Telescopes built from bought lenses differ a little in focal length, so the distance from objective to body must be set one by one on a collimator. The aluminium lens cell has a 53.96 mm pilot and screws into the aluminium body by M52 x 0.75 until its flange, 62.4 mm across its flat, clamps this part against the body's front face. The nominal gap is 2 mm; a telescope may need up to 1.5 mm more or less, and the focusing travel takes up errors of 0.25 mm. The flange's outer rim is 64 mm across, and the part shows in the joint. The lens must not tip. Weather reaches it, from -20 to 50 °C. Each of 300 telescopes a year takes one.

A solid ring sets the distance for good, where a threaded adjustment with a lock nut could creep or tip the lens. It is turned from 6061-T6 bar, the metal family of its neighbours, so the joint grows evenly with heat. Both faces are cut in one chucking, which makes them parallel.

The bore is 54.1 mm, 0.14 mm over the pilot: it drops on freely, and the pilot alone centres the lens. The outside is 64 mm, flush with the flange's rim. The flange bears on it from 54.1 to 62.4 mm, about 760 mm², wide enough to square the cell.

This ring is the nominal one, 2 mm thick. Others from 0.5 to 3.5 mm in steps of 0.5 mm are parted off with a tool offset. With such steps the nearest ring is never more than 0.25 mm out, and focusing covers that.

CAD program (OpenSCAD, mm):

```openscad
// Focus shim.

$fn = 192;

BEZEL_D = 64;
CELL_D = 54;
FOCUS_SHIM = 2;

eps = 0.01;

module tube(bore, d, low, high) {
    translate([0, 0, low])
        difference() {
            cylinder(d = d, h = high - low);
            translate([0, 0, -eps])
                cylinder(d = bore, h = high - low + 2 * eps);
        }
}

bore = CELL_D + 0.1;
d = BEZEL_D;
height = FOCUS_SHIM;

tube(bore, d, 0, height);
```
